- Closes an opening in a contactor's near wall and carries the coil's two terminals.
- Datum: centre of the mounting plate's raised surface; x across, y toward the user, z up.
- Opening: 63.6 mm wide to z 35.6, 41.2 to z 37.3, 24.6 to z 40.3, open below. The wall's inner face is at y 45. The panel enters from beneath and the plate then shuts it in.
- Bobbin: two tongues of PA6 with 30% glass, flame class V-0, 6 x 2 mm, centred at x ±17, z 32.5, running from y 44.7 to 49.7. They are joined for good after winding.
- Terminals: 0.81 mm brass, 8 mm wide, centred at x ±16.3. Upper run with its top at z 37 out to y 54; screw seat with its top at z 29.5 out to y 63. M3.5 screw at y 59 over a collar 4.3 mm across. Inner edge has a key 1 x 6 mm. From the upright part between run and seat, an arm reaches out to x ±22.8 and carries a 6.35 mm push-on blade that points toward the user. A 4 mm tail passes to the back.
- Screw torque 0.8 N m; 240 V; air to 65 °C.
- 50,000 a year.

The tongues are nylon, so I mould the panel in the same V-0 grade of PA6 with 30% glass, as it holds live terminals, and weld the two ultrasonically. Nylon wants a shear joint. Each socket has a 3 mm lead-in, a 30° ramp, then a hole of 5.5 x 1.5 mm, about 0.25 mm tight on each side. Ramp and tight hole together make a joint 2 mm long, and a further 1 mm of depth takes the melt.

The face is 3 mm thick and follows the stepped opening with 0.3 mm of clearance once the terminals lie on it. Behind it a 2 mm rim, 71.2 mm wide, overlaps the wall, so the panel can't be pulled out forwards.

The face's stepped top edge carries each terminal's upper run. A bed in front, 1.1 mm below the run, backs the terminal's upright part and arm and gives the sockets their depth. Two shelves carry each screw seat, with a gap between them for the collar and a web to brace them. A guard rib stands on each terminal's inner side. Its groove, 1.2 mm high and open at the nose, takes the key and holds the seat down when a screw is undone.

The part in CadQuery (millimetres):

```python
"""Coil panel. The origin lies 8 mm below the brief's datum, and y runs away from the user, so the panel's front faces -y."""

from math import radians, tan
import cadquery as cq

WIDTH = 77.8
WALL = 3
BASE = 8
DRAFT, PLAY = 0.6, 0.2
TERMINAL_SCREW_D = 3.5
YOKE = 10
CORE_Z = 10
BOBBIN_Z = CORE_Z + YOKE
BOBBIN_H = 21.5
STRUT_X = 17
TONGUE_W = 6
TONGUE_T = 2
TONGUE_L = 5
WELD_SHEAR, WELD_L, WELD_RAMP, FLASH_TRAP = 0.25, 2, 30, 1  # shear joint round each tongue: interference a side, depth, entry angle, room for the melt
BOBBIN_TOP = BOBBIN_Z + BOBBIN_H
DECK = 49
PANEL_FACE, PANEL_W, PANEL_SHOULDER, PANEL_TOP = -47.7, 63, 43.3, 48
PANEL_BACK, RIM_W, RIM_T = PANEL_FACE + WALL, WIDTH - 2 * WALL - 0.6, 2
GUARD_T, GUARD_BOTTOM, GUARD_NOSE = 2.6, 32.8, -63
BRASS_T = 0.81
TERMINAL_X, TERMINAL_W, TERMINAL_TOP, TERMINAL_SEAT = 16.3, 8, 45, 37.5
TERMINAL_WEB = -54
COIL_SCREW_Y = -59
ARM_REACH = 6.5
SHELF_X, SHELF_W = 4, 3.4
TAIL_W = 4
KEY_W, KEY_L = 1, 6
COLLAR_D = TERMINAL_SCREW_D + BRASS_T


def up(z):
    return cq.Workplane("XY", origin=(0, 0, z))


def front(y):
    return cq.Workplane("XZ", origin=(0, y, 0))


def back(y):
    return cq.Workplane(cq.Plane(origin=(0, y, 0), xDir=(-1, 0, 0), normal=(0, 1, 0)))


def lean(height):
    """How far a drafted wall leans over this height."""
    return height * tan(radians(DRAFT))


def pair(x, z):
    """A place on the right and its mirror image."""
    return [(-x, z), (x, z)]


def bars(plane, places, width, height, depth, radius=0, angle=DRAFT):
    """Rectangular bars that stand on the places (x, z) and narrow away from their plane."""
    plan = cq.Sketch().push([(x, z + height / 2) for x, z in places]).rect(width, height)
    if radius:
        plan = plan.reset().vertices().fillet(radius)
    return plane.placeSketch(plan).extrude(depth, taper=angle)


def mirror_x(corners):
    """The right half of an outline, closed by its mirror image."""
    return corners + [(-x, y) for x, y in corners[::-1]]


def panel_outline():
    """The stepped edge of the coil panel."""
    side, step, crown = PANEL_W / 2, TERMINAL_X + TERMINAL_W / 2, TERMINAL_X - TERMINAL_W / 2 - 0.3
    shoulder, bed = PANEL_SHOULDER, TERMINAL_TOP - BRASS_T
    return mirror_x([(side + lean(10), BASE), (side - lean(shoulder - BASE - 10), shoulder), (step + lean(2), shoulder),
                     (step, bed), (crown, bed), (crown - lean(4), PANEL_TOP)])


edge, bed, shelf = TERMINAL_X - TERMINAL_W / 2 - PLAY, TERMINAL_TOP - BRASS_T, TERMINAL_SEAT - BRASS_T
web, side = TERMINAL_WEB + BRASS_T, TERMINAL_X + ARM_REACH

panel = front(PANEL_BACK).polyline(panel_outline()).close().extrude(WALL)
panel = panel.edges("|Y").edges(">Z").fillet(1)
panel = panel.edges("|Y").edges(">>X[-2] or <<X[-2]").fillet(1.3)

# Rim that slides behind the housing's wall
rim_h, opening_h = DECK - PLAY - BASE, PANEL_SHOULDER - BASE - 1.5
rim = (
    back(PANEL_BACK).center(0, BASE + rim_h / 2).rect(RIM_W, rim_h).extrude(RIM_T)
    .cut(back(PANEL_BACK).center(0, BASE + opening_h / 2).rect(PANEL_W - 4, opening_h).extrude(RIM_T))
)
panel = panel.union(rim)
panel = panel.cut(cq.Workplane("XY").box(2 * WIDTH, 200, BASE + PLAY, centered=(True, True, False)))

# Beds, shelves and guard ribs of the terminals
panel = panel.union(bars(front(PANEL_FACE), pair((edge - 1 + side) / 2, GUARD_BOTTOM + 0.4),
                         side - edge + 1, PANEL_SHOULDER - GUARD_BOTTOM - 0.6, PANEL_FACE - web - 0.1))
panel = panel.union(bars(front(PANEL_FACE), [(s * TERMINAL_X + x, GUARD_BOTTOM + 0.2) for s in (-1, 1) for x in (-SHELF_X, SHELF_X)],
                         SHELF_W, shelf - GUARD_BOTTOM - 0.1, PANEL_FACE - GUARD_NOSE - 0.3, radius=0.5))
# Webs that brace the shelves; a terminal's round collar between the shelves and its tail in its slot together keep it from turning with the screw
panel = panel.union(bars(front(PANEL_FACE), pair(TERMINAL_X, shelf - 3),
                         2 * SHELF_X, 2.5, PANEL_FACE - COIL_SCREW_Y - COLLAR_D / 2 - 2 * PLAY))
guard_x = edge - GUARD_T / 2 - 0.15
panel = panel.union(bars(front(PANEL_FACE), pair(guard_x, GUARD_BOTTOM),
                         GUARD_T + 0.3, TERMINAL_TOP - GUARD_BOTTOM, PANEL_FACE - GUARD_NOSE, radius=0.5))

# blends at the roots of the guards
root = edge - GUARD_T - 0.3
blend = (
    up(GUARD_BOTTOM + 0.5)
    .polyline([(root - 1.2, PANEL_FACE), (root, PANEL_FACE), (root + 0.02, PANEL_FACE - 1.2),
               (root + 1, PANEL_FACE - 1.2), (root + 1, PANEL_FACE + 1), (root - 1.2, PANEL_FACE + 1)])
    .close()
    .extrude(TERMINAL_TOP - GUARD_BOTTOM - 1)
    .edges(cq.selectors.NearestToPointSelector((root, PANEL_FACE, (GUARD_BOTTOM + TERMINAL_TOP) / 2)))
    .fillet(1)
)
panel = panel.union(blend).union(blend.mirror("YZ"))

panel = panel.cut(
    cq.Workplane("YZ")
    .polyline([(web, TERMINAL_TOP), (GUARD_NOSE, TERMINAL_TOP - 2.8), (GUARD_NOSE, TERMINAL_TOP)])
    .close()
    .extrude(PANEL_W, both=True)
)
panel = panel.cut(front(GUARD_NOSE).pushPoints(pair(guard_x, GUARD_BOTTOM + 1.5) + pair(guard_x, GUARD_BOTTOM + 7.5))
                  .circle(0.7).extrude(-0.3))
panel = panel.cut(front(GUARD_NOSE + 0.3).pushPoints(pair(TERMINAL_X + SHELF_X, GUARD_BOTTOM + 1.7))
                  .circle(0.7).extrude(-0.3))

# Grooves that hold the terminals' seats down by their keys
panel = panel.cut(bars(back(GUARD_NOSE), pair(edge - KEY_W / 2, shelf - PLAY),
                       KEY_W + 2 * PLAY, BRASS_T + 2 * PLAY, KEY_L + 2))

# Sockets for the bobbin's tongues: a lead-in, a ramp that starts the melt, and the shear joint with its flash trap
lead_in = TONGUE_L - WELD_L
for start, gap, depth, angle in ((0, PLAY / 2, lead_in, DRAFT), (lead_in, PLAY / 2 - lean(lead_in), WELD_L / 2, WELD_RAMP),
                                 (lead_in, -WELD_SHEAR, WELD_L + FLASH_TRAP, DRAFT)):
    panel = panel.cut(bars(front(PANEL_BACK - start), pair(STRUT_X, BOBBIN_TOP - TONGUE_T - gap),
                           TONGUE_W + 2 * gap, TONGUE_T + 2 * gap, depth, angle=angle))

# Pockets behind the beds, and slots for the tails
panel = panel.cut(bars(front(PANEL_BACK), pair(TERMINAL_X, GUARD_BOTTOM + 2.4),
                       TERMINAL_W + 1, 2.6, PANEL_BACK - web - 2, radius=1))
panel = panel.cut(back(PANEL_BACK).pushPoints(pair(TERMINAL_X, bed + (BRASS_T + PLAY) / 2))
                  .rect(TAIL_W + 2 * PLAY, BRASS_T + PLAY).extrude(RIM_T))

result = panel
```
